I'm looking for the outer body of a folding rotor blade. Seen from above, the rotor turns anticlockwise. It is 1,220 mm across with two blades, each pivoting 52 mm from the axis. Each blade lifts 93 N at 2,050 rpm and 157 N at 2,580 rpm.

At the pivot, the blade fits between two plates 12.5 mm apart, with a 1 mm washer on either side. The body encloses a separate inner core that carries the pivot's 12 mm bush. The core has a 19 mm sleeve through the full root and a 30.6 mm flange, 4.6 mm thick, at mid-height. A thin tang follows the blade's camber out to 300 mm from the pivot, and four 3 mm pips on it reach both surfaces. The two must never part. The blade works wet, in sun and spray. Cost matters more than the last bit of stiffness, at 8,000 a year.

Cost points to a moulded blade, so I mould glass-filled PA6 over the core, which locks the two together round its flange and tang. The core takes up the middle of the thick sections, so the outer layer stays near 2.7 mm where the blade is deepest.

The root is an eye 36 mm across and 10.5 mm thick, which fits between the washers. At 2,580 rpm a blade of about 235 g pulls with some 4.4 kN. Beside the bush, core and body together offer (36 − 12) × 10.5 = 252 mm², so the stress is about 17 MPa.

The chord is widest, 92 mm, at 92 mm from the pivot, with 21° of pitch and 8 mm of thickness. Pitch falls to 5° at the tip, where the air meets the blade faster. This nylon is fairly soft, so the section is still 5.2 mm deep at 390 mm to resist twisting. Thrust has yet to be measured.

The part in CadQuery (millimetres):

```python
"""Blade CCW."""

import math
import cadquery as cq


def cos(degrees):
    return math.cos(math.radians(degrees))


def tan(degrees):
    return math.tan(math.radians(degrees))


ROTOR_D = 1220
BLADE_PIVOT = 52
ROOT_T = 10.5
ROOT_D = 36
BLADE_EDGE = 1
ROOT_PARTING = 0.2
CORE_CHORD, CORE_SKIN, CORE_SLEEVE, CORE_REACH = (0.14, 0.3, 0.46, 0.62), 2.7, 19, 300  # the blade's first shot
CORE_PIPS, CORE_PIP_D = range(72, CORE_REACH, 72), 3
BLADE_ROWS = [  # span, leading edge, trailing edge, pitch at rest, thickness, rise; deep sections keep glass-filled nylon from twisting
    (8.5, 15, -15, 0, 9.6, 0), (32, 18, -22, 4, 9.2, 0), (58, 24, -43, 16, 8.6, 0), (92, 30, -62, 21, 8, 1), (140, 30, -61, 19, 7.6, 2),
    (220, 27, -54, 16, 7, 5), (305, 23, -45, 12, 6.2, 9), (390, 18, -37, 9.5, 5.2, 15), (465, 13, -30, 7.5, 4, 21),
    (520, 6, -24, 6, 2.8, 27), (ROTOR_D / 2 - BLADE_PIVOT, -6, -21, 5, 2, 32)]


def turned(profile):
    """Revolves corners (radius, z) about z."""
    return cq.Workplane("XZ").polyline(profile).close().revolve(360, (0, 0, 0), (0, 1, 0))


def blade_point(row, along, side=0):
    """A point of a blade's section: along runs from the leading edge (0) to the trailing edge (1); side 1 is the back, -1 the face, 0 the camber line."""
    span, lead, trail, pitch, thickness, rise = row
    y = lead + (trail - lead) * along
    camber = (lead - trail) * min(pitch, 10) / 70 * along * (1 - along)
    half = 1.3 * (thickness - BLADE_EDGE / 3) * math.sqrt(abs(along)) * (1 - along) + BLADE_EDGE / 2 * along
    return cq.Vector(span, y, rise + y * tan(pitch) + camber + side * half)


def blade_section(row):
    stations = [1 - cos(a) for a in range(10, 91, 10)]
    points = [*[blade_point(row, t, 1) for t in reversed(stations)], blade_point(row, 0), *[blade_point(row, t, -1) for t in stations]]
    return cq.Wire.assembleEdges([
        cq.Edge.makeSpline(points, parameters=list(range(len(points)))),
        cq.Edge.makeLine(points[-1], points[0]),
    ])


def blade_foil():
    return cq.Workplane(obj=cq.Solid.makeLoft([blade_section(row) for row in BLADE_ROWS]))


def blade_root():
    """The eye of the blade. The core's sleeve fills a 19 mm hole in the body."""
    r, top = ROOT_D / 2, ROOT_T / 2
    return turned([(0, top), (r - 0.2, top), (r, ROOT_PARTING), (r - 0.2, -top), (0, -top)])


def core_section(row):
    half = cq.Vector(0, 0, min(max(row[4] / 2 - CORE_SKIN, 0.8), 1.7))
    back = [blade_point(row, t) + half for t in CORE_CHORD]
    face = [blade_point(row, t) - half for t in CORE_CHORD]
    return cq.Wire.assembleEdges([
        cq.Edge.makeSpline(back),
        cq.Edge.makeLine(back[-1], face[-1]),
        cq.Edge.makeSpline(face[::-1]),
        cq.Edge.makeLine(face[0], back[0]),
    ])


def blade_core():
    """A tang along the camber, a flanged sleeve and pips; sleeve and pips reach the mould's faces and hold the core for the second shot."""
    r, flange, half = CORE_SLEEVE / 2, ROOT_D / 2 - CORE_SKIN, 2.3
    tang = (
        cq.Workplane(obj=cq.Solid.makeLoft([core_section(row) for row in BLADE_ROWS]))
        .intersect(cq.Workplane("XY").box(CORE_REACH, 200, 200, centered=(False, True, True)))
    )
    sleeve = turned([(0, ROOT_T), (r - 0.2, ROOT_T), (r, half), (flange, half), (flange, -half), (r, -half), (r - 0.2, -ROOT_T), (0, -ROOT_T)])
    pips = (
        cq.Workplane("XY", origin=(0, 0, -ROOT_T))
        .pushPoints([(span, 0) for span in CORE_PIPS])
        .circle(CORE_PIP_D / 2)
        .extrude(3 * ROOT_T)
    )
    return tang.union(sleeve).union(pips)


result = blade_foil().union(blade_root()).cut(blade_core())
```
